We need the rigid internal gear of a strain wave reducer, 5,000 a year. Its mate is a flexible gear that a cam pushes out by 0.3 mm in radius at two opposite places and draws in as much between them. With the rigid gear held still, eighty cam turns must turn its mate once.

Heights are from the bearing ring's front face, on which it sits:
- Flexible gear: 160 involute teeth, module 0.3, 20 degrees, tips 51.2 mm across when round, lying from 2.5 mm below to 7.5 mm above the face.
- Bearing ring: a 54 mm seat, 5 mm deep, for centring.
- Customer's adapter: lies on a face 7.5 mm up and centres on 70 mm h7. Its sixteen M3 bolts pass through on a 62 mm circle.
- Four M3 x 8 screws midway between those bolts hold the gear for shipping; their 3 mm heads must lie below the face.
- Torque: 34 N m rated, 74 N m peak, both ways.

Eighty turns with a 160-tooth mate means two teeth more, so 162. Ductile iron suits short, greased sliding strokes and broaches cleanly. The blank is a sand-cast ring, turned on both sides, and after broaching the pilots and faces are ground true to the teeth.

Tips of 51.15 mm let the mate go in 25.6 + 0.3 - 25.575 = 0.325 mm on the long axis and pass with 0.275 mm to spare on the short one. Roots of 51.9 mm leave 0.05 mm beyond the mate's tips. The tips are slightly rounded to clear its root fillets.

The flange is only 7.5 mm high but the mate's teeth reach 2.5 mm below it, so a 3 mm spigot carries the teeth on down and also centres the part. It is 1.04 mm thick behind the roots. The broach passes through everything. Counterbores 3.7 mm deep sink the screw heads by 0.7 mm and leave 3.8 mm under them.

CAD program (CadQuery, mm):

```python
"""Circular spline. The rigid internal gear; the face that lies on the inner ring is at z = 0."""

import math
import cadquery as cq

SCREWS = 4  # they hold the gear for shipping
BOLT_HOLE = 3.5
EDGE = 0.4  # chamfer of outer edges and lead-ins
MOUTH = 0.2  # chamfer of holes and fine edges
PILOT_PLAY = 0.02  # on the diameter of the spigot, in the bearing ring's seat
SPLINE_TEETH = 162
MODULE = 0.3
PRESSURE_ANGLE = 20
SPLINE_SHIFT = 4.8
SPLINE_TIP_D = 51.15
SPLINE_ROOT_D = 51.9
TIP_RELIEF, TIP_RELIEF_H = 0.015, 0.08  # the tips are rounded where they pass the root fillets of the flexible gear
SPLINE_D, SPLINE_T = 70, 7.5  # motor adapter pilot, 70 h7
INNER_CIRCLE, INNER_BOLTS = 62, 16  # size 20 flange: 16 x M3 on 62
COUNTERBORE_D, COUNTERBORE_DEPTH = 6, 3.7
SPIGOT_D, SPIGOT_H = 54, 3
INNER_BOLT_AT = 180 / INNER_BOLTS  # from the first front screw


def polar(radius, angle):
    return radius * math.cos(math.radians(angle)), radius * math.sin(math.radians(angle))


def flank(teeth, shift, low_d, high_d):
    """Three points up an involute flank, as (radius, angle from the middle of the gap)."""
    def involute(angle):
        return math.tan(angle) - angle

    pressure = math.radians(PRESSURE_ANGLE)
    base_d = teeth * MODULE * math.cos(pressure)
    at_base = (math.pi / 2 + 2 * shift * math.tan(pressure)) / teeth + involute(pressure)
    return [(d / 2, math.degrees(at_base - involute(math.acos(base_d / d)))) for d in (low_d, (low_d + high_d) / 2, high_d)]


def spline_flank():
    """Five points up the side of a gap of the circular spline: the rounded tip, from just inside the bore, and then the involute."""
    start = SPLINE_TIP_D / 2 + TIP_RELIEF_H
    rounding = [(r, a + math.degrees(TIP_RELIEF * ((start - r) / TIP_RELIEF_H) ** 2 / r))
                for r, a in flank(SPLINE_TEETH, SPLINE_SHIFT, SPLINE_TIP_D - TIP_RELIEF_H, 2 * start)]
    return rounding + flank(SPLINE_TEETH, SPLINE_SHIFT, 2 * start, SPLINE_ROOT_D)[1:]


def spline_gap():
    """One gap of the circular spline, on +x."""
    rising, falling = [polar(r, -a) for r, a in spline_flank()], [polar(r, a) for r, a in spline_flank()[::-1]]
    return (
        cq.Workplane("XY", origin=(0, 0, -SPIGOT_H))
        .moveTo(*rising[0])
        .threePointArc(rising[1], rising[2])
        .threePointArc(rising[3], rising[4])
        .threePointArc((SPLINE_ROOT_D / 2, 0), falling[0])
        .threePointArc(falling[1], falling[2])
        .threePointArc(falling[3], falling[4])
        .close()
        .extrude(SPIGOT_H + SPLINE_T)
    )


spigot, gap = (SPIGOT_D - PILOT_PLAY) / 2, spline_gap().val()
section = [
    (SPLINE_TIP_D / 2 + MOUTH, -SPIGOT_H),
    (spigot - EDGE, -SPIGOT_H),
    (spigot, -SPIGOT_H + EDGE),
    (spigot, 0),
    (SPLINE_D / 2 - EDGE, 0),
    (SPLINE_D / 2, EDGE),
    (SPLINE_D / 2, SPLINE_T - EDGE),
    (SPLINE_D / 2 - EDGE, SPLINE_T),
    (SPLINE_TIP_D / 2 + MOUTH, SPLINE_T),
    (SPLINE_TIP_D / 2, SPLINE_T - MOUTH),
    (SPLINE_TIP_D / 2, -SPIGOT_H + MOUTH),
]
spline = (
    cq.Workplane("XZ")
    .polyline(section)
    .close()
    .revolve(360, (0, 0, 0), (0, 1, 0))
    .faces(">Z")
    .workplane(origin=(0, 0, SPLINE_T))
    .polarArray(INNER_CIRCLE / 2, INNER_BOLT_AT, 360, INNER_BOLTS)
    .cskHole(BOLT_HOLE, BOLT_HOLE + 2 * MOUTH, 90)
    .polarArray(INNER_CIRCLE / 2, 0, 360, SCREWS)
    .cboreHole(BOLT_HOLE, COUNTERBORE_D, COUNTERBORE_DEPTH)
    .polarArray(INNER_CIRCLE / 2, 0, 360, SCREWS)
    .cskHole(COUNTERBORE_D, COUNTERBORE_D + 2 * MOUTH, 90, COUNTERBORE_DEPTH)
)
gaps = (
    cq.Workplane("XY")
    .polarArray(0, 180 / SPLINE_TEETH, 360, SPLINE_TEETH)
    .eachpoint(lambda loc: gap.moved(loc))
)

result = spline.cut(gaps)
```
